A formed plastic panel, 5 mm thick, serves as the footrest of a small indoor vehicle, but it's too soft to stand on. Two bars across it must take the load to the struts below: two a year, both alike. Measure from the panel's centreline.

- Struts are at 245 to each side. An M8 screw goes down through bar and panel into each.
- The panel itself hangs on each bar by two M8 through bolts, at 155 to each side.
- The panel's floor is flat for 310 to each side where the front bar lies.
- Load: 400 N from the feet, at worst in the middle of one bar.
- Screw heads are 14 across and bear on top of the bar.
- No welding.

Each bar is a beam on two struts 490 apart. With 400 N in the middle it bends with 400 x 490 / 4 = 49 Nm. I use 30 x 30 slotted profile in 6063-T6: its section modulus is about 2.5 cm³, so the stress is about 20 MPa, far below yield. It comes as stock and only needs sawing and drilling.

At 530 long the bar reaches 20 past each strut screw and stays well inside the flat part of the panel's floor, so it lies flat on the plastic and doesn't rock on the curved rim.

Four 9 mm holes go straight down through it, at 155 and 245 to each side, drilled in a jig. They run through the middle of the slots. The 14 mm heads span the 8.2 mm slot and bear on the lips beside it. The hole pattern is symmetrical, so either bar fits either place and either way round.

The model, in FreeCAD:

```python
"""Foot bar. Z runs along it, from the panel's centreline, and Y points up."""

import FreeCAD as App
import Part
from FreeCAD import Vector

BEAM_W = 30
SERIES_30 = (30, 8.2, 2.2, 16.4, 10.4, 8.5, 6.8)
size, mouth, lip, wide, floor, deep, core = SERIES_30
STRUT_X = 245
FOOT_BAR_L = 530
STUD_X = 155
Y, Z = Vector(0, 1, 0), Vector(0, 0, 1)
CLEAR = {8: 9}


def profile_outline():
    """A T-slot profile's outline."""
    points = []
    half = size / 2
    shoulder = deep - (wide - floor) / 2
    flank = [(mouth / 2, 0), (mouth / 2, lip), (wide / 2, lip), (wide / 2, shoulder), (floor / 2, deep)]
    slot = [(-u, v) for u, v in flank] + flank[::-1]
    side = [(1 - half, 0), *slot, (half - 1, 0)]
    for quarter in range(4):
        turn = App.Rotation(Z, 90 * quarter)
        for u, v in side:
            p = turn.multVec(Vector(u, v - half, 0))
            points.append(Vector(round(p.x, 3), round(p.y, 3), -FOOT_BAR_L / 2))
    return points


def upright(stations, height):
    return [Part.makeCylinder(CLEAR[8] / 2, height, Vector(0, height / 2, z), -Y) for z in stations]


outline = profile_outline()
profile = Part.Face(Part.makePolygon(outline + outline[:1]))
bar = profile.extrude(Z * FOOT_BAR_L)
bar = bar.cut(Part.makeCylinder(core / 2, FOOT_BAR_L, Vector(0, 0, -FOOT_BAR_L / 2)))

for bore in upright((-STRUT_X, -STUD_X, STUD_X, STRUT_X), BEAM_W):
    bar = bar.cut(bore)

result = bar.removeSplitter()
Part.show(result)
```
